This part closes the top of a 35 g flying toy's body, steadies its four motors and holds its circuit board down; 500,000 are needed a year. Heights are from the ground, radii from the toy's vertical axis. It sits on a flat edge at 20 mm, whose outline is a 16.2 mm radius middle with four diagonal arms ending in 8.3 mm round cups at radius 33. In each cup stands a 6.0 mm motor can, its top at 23.3 and its 1.0 mm shaft upward. Rotors turn above 24.6 and sweep in to radius 14.7. Four 1.4 mm thread-forming screws on the diagonals, at radius 24, rise from seats at 17.9 to 21.9. The board's top is at 17.8, with clear spots on the diagonals at radius 14.2; a hard landing pushes it up with about 11 N at each of two spots. A 5.0 mm lamp stands on the axis. Wires 0.8 mm thick leave along two level spokes, opposite each other and midway between the arms, centred at 19.45 mm. Two 0.5 mm leads run from each motor inward along its arm to the board, one on each side of the screw. The top is on show and should look like bright metal.

Injection-moulded ABS suits 500,000 a year and takes a metallised, lacquered coat. The shell is a star 0.9 to 1.1 mm thick that pulls straight off its core. Its middle rises to a low dome of 12.6 mm radius, inside the rotors' sweep.

Each arm ends in a cap over a motor. Three crush ribs on a 5.8 mm circle grip the 6.0 mm can against turning, and a 2.4 mm hole clears the shaft. The cap's top is at 24.2, which leaves 0.4 mm under the rotor.

Four 1.7 mm posts reach down to the board. At 11 N each carries 11/2.27 = 5 MPa. A 0.9 mm web ties each post to its screw boss, so most of the push goes to the screw rather than into the thin roof. The pilot holes are 4.5 mm deep for 4 mm of screw. The lamp has a 5.4 mm hole, and small arches in the lower edge give the wires room.

CAD program (CadQuery, mm):

```python
"""Body cover."""

from math import copysign, cos, hypot, radians, sin, sqrt, tan
import cadquery as cq

WALL = 0.9
DRAFT = 1.0
RIB_DRAFT = 0.6
DIAGONALS = (45, 135, 225, 315)
PILOT_D = 1.1
CLEAR_D = 1.6
BOSS_D = 3.0
SCREW_GRIP = 1.0
COVER_PILOT_DEPTH = 4.5
COVER_SCREW_R = 24.0
DECK_Z = 20.0
BODY_R = 16.2
ARM_ROOT, ARM_NECK = (16.0, 4.5), (30.0, 2.7)  # radius, half width
ARM_BLEND_R = 13.0
MOTOR_R = 33.0
CUP_D = 8.3
CUP_BORE, CAN_RIB_ANGLE = 6.05, 90
CAP_GRIP_D, CAP_RIB_H = 5.8, 3.0  # three crush ribs in each open-sided cap hold the motor can against turning
COVER_SEAT_Z = 16.9
CROWN_R, CROWN_LOW_Z, CROWN_TOP_Z = 12.6, 24.2, 26.8
CROWN_BEAD_W, CROWN_BEAD_H = 0.9, 0.3
CROWN_RIB_W, CROWN_RIB_H = 1.1, 0.2
ARM_TOP_Z = 23.1
SHOULDER_R = 1.9
LAMP_HOLE_D = 5.4
SHAFT_HOLE_D = 2.4
NOTCH_D = 2.0
COVER_WEB_Z, COVER_WEB_IN_R = 20.0, 4.0
NOSE_W, NOSE_L, NOSE_H = 2.0, 0.9, 1.2
MOTOR_TOP_Z = 23.3
BOARD_T = 0.8
BOARD_Z = 17.0
BOARD_TOP_Z = BOARD_Z + BOARD_T
POST_R = 14.2
COVER_POST_D = 1.7


def lean(height, angle=DRAFT):
    return height * tan(radians(angle))


def polar(r, angle, side=0.0):
    """x, y of the point at radius r on that spoke, and so far to its left."""
    a = radians(angle)
    return r * cos(a) - side * sin(a), r * sin(a) + side * cos(a)


def turned(*points):
    """A half section in r, z, revolved. A third number makes the way to that point an arc of that radius, clockwise if positive."""
    profile = cq.Workplane("XZ").moveTo(*points[0])
    for r, z, *arc in points[1:]:
        profile = profile.radiusArc((r, z), arc[0]) if arc else profile.lineTo(r, z)
    return profile.close().revolve(360, (0, 0, 0), (0, 1, 0))


def placed(solid, places, z=0.0):
    """Copies of a solid at those points or locations, raised by z."""
    shape = solid.translate((0, 0, z)).val()
    return cq.Workplane("XY").pushPoints(places).eachpoint(lambda at: shape.moved(at)).combine()


def spokes(angles):
    return [cq.Location((0, 0, 0), (0, 0, a)) for a in angles]


def post(d, height, draft=DRAFT):
    """A round post of diameter d, tapering as it rises."""
    return turned((0, 0), (d / 2, 0), (d / 2 - lean(height, draft), height), (0, height))


def pilots(places, z, depth):
    """Pilot holes that rise from level z, each with a lead-in for the screw's tip."""
    hole = turned((0, 0), (CLEAR_D / 2, 0), (PILOT_D / 2, 0.3), (PILOT_D / 2, depth), (0, depth))
    return placed(hole, places, z)


def crush_ribs(grip_d, angle, z, height):
    """Three V-ribs along a bore, from level z up or down. Their crests lie on a circle of grip_d, and run out in a lead-in."""
    r, depth, end = grip_d / 2, 0.2, z + height
    side = lean(depth, angle / 2)
    rib = (
        cq.Workplane("XY", origin=(0, 0, z))
        .polyline([(r, 0), (r + depth, -side), (r + depth, side)])
        .close()
        .extrude(height)
    )
    lead_in = turned((0, end), (r + depth, end), (0, end - copysign(2 * (r + depth), height)))
    return placed(rib, spokes((0, 120, 240))).cut(lead_in)


BOARD_POSTS = [polar(POST_R, a) for a in DIAGONALS]
COVER_SCREWS = [polar(COVER_SCREW_R, a) for a in DIAGONALS]
MOTORS = [polar(MOTOR_R, a) for a in DIAGONALS]
CUPS = [cq.Location((*at, 0), (0, 0, a)) for at, a in zip(MOTORS, DIAGONALS)]


def star(inset=0.0):
    """The body's outline: a round middle that flows into four arms."""
    slope = (ARM_ROOT[1] - ARM_NECK[1]) / (ARM_NECK[0] - ARM_ROOT[0])
    half = lambda r: ARM_NECK[1] + slope * (ARM_NECK[0] - r) - inset * sqrt(1 + slope ** 2)
    arm = [(8, -half(8)), (MOTOR_R, -half(MOTOR_R)), (MOTOR_R, half(MOTOR_R)), (8, half(8)), (8, -half(8))]
    outline = cq.Sketch().circle(BODY_R - inset)
    for a in DIAGONALS:
        outline = outline.polygon([polar(r, a, side) for r, side in arm])
    return (
        outline.clean()
        .vertices()
        .filter(lambda v: hypot(v.X, v.Y) < BODY_R + 1 and abs(v.Y) > 1)
        .fillet(ARM_BLEND_R + inset)
    )


def crown(inset=0.0):
    """The cover's top: a low dome, and the slope from its foot down the arms."""
    ball = (CROWN_R ** 2 + (CROWN_TOP_Z - CROWN_LOW_Z) ** 2) / (2 * (CROWN_TOP_Z - CROWN_LOW_Z))
    drop = inset * 1.2  # measured upright, on the slope
    return turned(
        (0, DECK_Z),
        (MOTOR_R + 5, DECK_Z),
        (MOTOR_R + 5, ARM_TOP_Z - 0.5 - inset),
        (CROWN_R, CROWN_LOW_Z - drop),
        (0, CROWN_TOP_Z - drop, -ball),
    )


def cover_hull(inset=0.0):
    reach = lambda edge: hypot(edge.positionAt(0.5).x, edge.positionAt(0.5).y)
    return (
        cq.Workplane("XY", origin=(0, 0, DECK_Z))
        .placeSketch(star(inset))
        .extrude(CROWN_TOP_Z + 1 - DECK_Z, taper=2 * DRAFT)
        .intersect(crown(inset))
        .edges()
        .filter(lambda e: e.BoundingBox().zmin > DECK_Z + 0.5 and CROWN_R + 2 < reach(e) < MOTOR_R - 1)
        .fillet(SHOULDER_R - inset)
    )


def cover_skin():
    bead_z = CROWN_LOW_Z + CROWN_BEAD_H
    ribs = (
        cq.Workplane("XY", origin=(0, 0, DECK_Z + 1))
        .polarArray((CROWN_R + LAMP_HOLE_D / 2) / 2 - 0.2, 0, 360, 4)
        .slot2D(CROWN_R - LAMP_HOLE_D / 2 - 1.4, CROWN_RIB_W)
        .extrude(CROWN_TOP_Z - DECK_Z)
        .intersect(crown().translate((0, 0, CROWN_RIB_H)))
    )
    bead = turned(
        (CROWN_R, CROWN_LOW_Z - 0.3),
        (CROWN_R + CROWN_BEAD_W + 0.2, CROWN_LOW_Z - 0.3),
        (CROWN_R + CROWN_BEAD_W - 0.1, bead_z),
        (CROWN_R + 0.3, bead_z),
    )
    nose_reach = CUP_D / 2 + NOSE_L
    noses = (
        cq.Workplane("XY", origin=(0, 0, DECK_Z))
        .polarArray(MOTOR_R + nose_reach / 2, 45, 360, 4)
        .rect(nose_reach, NOSE_W)
        .extrude(NOSE_H, taper=DRAFT)
    )
    cup = post(CUP_D, MOTOR_TOP_Z + WALL - DECK_Z, RIB_DRAFT).edges(">Z").fillet(0.8)
    return placed(cup, MOTORS, DECK_Z).union(cover_hull()).union(bead).union(ribs).union(noses)


def cover_webs():
    """A web ties each board post to its screw boss, and runs out under the dome."""
    length, height = COVER_SCREW_R - COVER_WEB_IN_R, CROWN_TOP_Z - COVER_WEB_Z
    spread = 2 * lean(height, RIB_DRAFT)
    web = (
        cq.Workplane("XY", origin=((COVER_WEB_IN_R + COVER_SCREW_R) / 2, 0, COVER_WEB_Z))
        .rect(length, WALL)
        .workplane(offset=height)
        .rect(length + spread, WALL + spread)
        .loft()
    )
    under = turned((0, COVER_WEB_Z), (POST_R, COVER_WEB_Z), (COVER_WEB_IN_R, CROWN_LOW_Z), (0, CROWN_LOW_Z))
    return placed(web, spokes(DIAGONALS)).intersect(crown(WALL / 2)).cut(under)


def make_body_cover():
    boss_z = COVER_SEAT_Z + SCREW_GRIP
    cap = turned(
        (0, DECK_Z),
        (CUP_BORE / 2 + 0.2, DECK_Z),
        (CUP_BORE / 2 + lean(CAP_RIB_H, RIB_DRAFT), MOTOR_TOP_Z - CAP_RIB_H),
        (CUP_BORE / 2, MOTOR_TOP_Z),
        (0, MOTOR_TOP_Z),
    ).cut(crush_ribs(CAP_GRIP_D, CAN_RIB_ANGLE, MOTOR_TOP_Z, -CAP_RIB_H))
    cover = cover_skin().cut(cover_hull(WALL)).cut(placed(cap, CUPS))
    # screw bosses, four posts that hold the board down, and their webs
    boss = post(BOSS_D - 0.1, ARM_TOP_Z - 0.2 - boss_z, -RIB_DRAFT)
    board_post = post(COVER_POST_D, CROWN_LOW_Z - 0.3 - BOARD_TOP_Z, -RIB_DRAFT)
    cover = (
        cover.union(placed(boss, COVER_SCREWS, boss_z))
        .union(placed(board_post, BOARD_POSTS, BOARD_TOP_Z))
        .union(cover_webs())
        .cut(pilots(COVER_SCREWS, boss_z, COVER_PILOT_DEPTH))
        .cut(placed(post(SHAFT_HOLE_D, 2, 0), MOTORS, MOTOR_TOP_Z))
        .cut(post(LAMP_HOLE_D, 8, 0).translate((0, 0, DECK_Z)))
    )
    # four arches in the lower edge, midway between the arms; the 0.8 mm wires leave through two of them
    notch = (
        cq.Workplane("YZ", origin=(BODY_R - 2 * WALL, 0, DECK_Z - 0.1))
        .circle(NOTCH_D / 2)
        .extrude(4 * WALL)
    )
    return cover.cut(placed(notch, spokes((0, 90, 180, 270))))


result = make_body_cover()
```
